Design the right front cover of a medical cart's base, which slides under a couch with 150 mm of free height. Measured from the cart's centre plane, the cabinet's front and the floor, it runs from the centre plane, where the left cover joins, to a wheel whose inner side is 212 mm out, and back to the next cover, 10 mm ahead of the cabinet. Inside are a base plate with its top at 46 mm and a steel side plate with its top at 86 mm, its outer face 205.5 mm out and its front edge 313 mm ahead. The side plate has an M4 thread 29 mm ahead and 49 mm up, and a 22 mm axle spacer passes out 296 mm ahead and 50 mm up. People rest a foot on the cover and wipe it down; two a year.

Two covers a year cannot pay for a mould, so this is laser-sintered PA12, filled and painted, with a 3 mm wall that thins to 2.7 mm where the front slants. The outer side is 210 mm out, 2 mm clear of the wheel, and the top rises from 93 mm in front to 101 mm at the rear, well under the couch.

A 3 mm skin alone would sag under a foot. Two upright ribs, at the centre plane and 100 mm out, stop 0.5 mm above the base plate and pass the weight down to it. The centre rib is also the glue face to the left cover.

The side wall stands 1.5 mm off the steel plate. A conical pad fills that gap at the screw, so tightening does not pull the wall in; its slope lets it ride over the plate's edge as the cover slides on. The 5 mm screw hole takes up welding error, and the 24 mm axle hole clears the spacer by 1 mm. The front edge bows back toward the centre.

CAD program (build123d, mm):

```python
"""Right nose."""

from functools import cache
from build123d import *

HALF_WIDTH = 210
DEPTH = 425
CORNER = 50
SHELL = 3
GAP, COVER_HOLE = .5, 5  # covers float on their M4 screws, which takes up the welded frame's error
SILL_Z = 30
DECK_Z = 157
RIB_DEPTH = 10
NOSE_Y, NOSE_Z, NOSE_RISE, NOSE_SEAM = -325, 93, 8, -10
LEG_X, LEG_BOW = 150, 55
NOSE_RIBS = (0, 100)  # they pass a foot's weight to the base plate
SKIRT_Y = (197, 281)  # its rear edge, at sill and deck
SKIRT_SCREWS = [(-29, 49), (154, 49)]
PLATE = 12
FLOOR_Z = 34
COVER_ROOM, AXLE_SPACER = 1.5, (22, 6)  # between base cover and cheeks; the wheel runs against the spacer, clear of the cover
AXLE_AT = (-296, 50)


def outline(points):
    """A face through the points. A third number rounds that corner."""
    with BuildSketch() as sketch:
        Polygon(*[p[:2] for p in points], align=None)
        for p in points:
            if len(p) > 2 and p[2]:
                fillet(sketch.vertices().sort_by_distance((p[0], p[1], 0))[0], p[2])
    return sketch.sketch


def box(x0, x1, y0, y1, radius=0):
    return outline([(x0, y0, radius), (x1, y0, radius), (x1, y1, radius), (x0, y1, radius)])


def disc(d, x=0, y=0):
    return Face(Wire.make_circle(d / 2, Plane((x, y, 0))))


def pad(sketch, start, end, plane=Plane.XY, mode=Mode.ADD):
    extrude(plane.offset(start) * sketch, end - start, dir=plane.z_dir, mode=mode)


def plain(d, depth, lead=0):
    return [(d / 2 + lead, 0), (d / 2, lead), (d / 2, depth), (0, depth)] if lead else [(d / 2, 0), (d / 2, depth), (0, depth)]


def holes(shape, spots, level, way=-1, plane=Plane.XY):
    """Holes of one shape (radius, depth) that enter at a level of the plane and run along way."""
    tool = Solid.revolve(Face(Wire.make_polygon([(0, 0, 0), *[(r, 0, way * depth) for r, depth in shape]])), 360, Axis.Z)
    add([plane.location * Pos(x, y, level) * tool for x, y in spots], mode=Mode.SUBTRACT)


ACROSS = Plane.YZ  # sketch y and z; levels are x


def bow(side_x, front, back):
    """A plan with two legs in front and a bow between them."""
    return [(-side_x, back), (-side_x, front), (-LEG_X, front, 60), (0, front + 1.4 * LEG_BOW, 150), (LEG_X, front, 60), (side_x, front), (side_x, back)]


def cabinet_plan(inset, half=HALF_WIDTH, corner=CORNER, back=DEPTH):
    return outline([(inset - half, back), (inset - half, inset, corner - inset), (half - inset, inset, corner - inset), (half - inset, back)])


@cache
def base_body(inset):
    """The low nose and the skirt under the cabinet, less inset all round; open below, behind and toward the cabinet."""
    plan = bow(HALF_WIDTH - inset, NOSE_Y + inset, CORNER + 20)
    plan[1], plan[5] = (*plan[1], 14 - inset), (*plan[5], 14 - inset)
    top = Plane((0, NOSE_Y, NOSE_Z - inset), z_dir=(0, NOSE_RISE / NOSE_Y, 1))
    with BuildPart() as nose:
        pad(outline(plan), SILL_Z, DECK_Z)
        split(bisect_by=top, keep=Keep.BOTTOM)
        if inset < RIB_DEPTH:
            fillet([e for e in nose.faces().sort_by(Axis.Z)[-1].edges() if e.center().Y < CORNER], 5 - inset)
    with BuildPart() as part:
        pad(cabinet_plan(inset), SILL_Z, DECK_Z)
        split(bisect_by=Plane((0, SKIRT_Y[0], SILL_Z), z_dir=(0, DECK_Z - SILL_Z, SKIRT_Y[0] - SKIRT_Y[1])), keep=Keep.BOTTOM)
        add(nose.part)
    return part.part


side = 1
y0 = NOSE_Y - 1
y1 = NOSE_SEAM

with BuildPart() as rib:
    add(base_body(0))
    add(base_body(RIB_DEPTH), mode=Mode.SUBTRACT)
    pad(box(0, SHELL, y0, y1), SILL_Z, DECK_Z, mode=Mode.INTERSECT)
with BuildPart() as part:
    add(base_body(0))
    add(base_body(SHELL), mode=Mode.SUBTRACT)
    pad(box(0, HALF_WIDTH + 1, y0, y1), SILL_Z, DECK_Z, mode=Mode.INTERSECT)
    add(rib.part)
    for x in NOSE_RIBS if y1 <= NOSE_SEAM else ():
        with BuildPart():
            add(base_body(0))
            pad(box(x, x + SHELL, y0, y1), FLOOR_Z + PLATE + GAP, DECK_Z, mode=Mode.INTERSECT)
    for y, z in SKIRT_SCREWS:
        if y0 < y < y1:  # a pad that rides up on the cheek as the wall flexes
            extrude(ACROSS.offset(HALF_WIDTH - SHELL) * disc(20, y, z), -COVER_ROOM, taper=60)
    holes(plain(COVER_HOLE, SHELL + COVER_ROOM), SKIRT_SCREWS, HALF_WIDTH, plane=ACROSS)
    holes(plain(AXLE_SPACER[0] + 2, SHELL), [AXLE_AT], HALF_WIDTH, plane=ACROSS)
    if side < 0:
        mirror(about=Plane.YZ, mode=Mode.REPLACE)

result = part.part
```
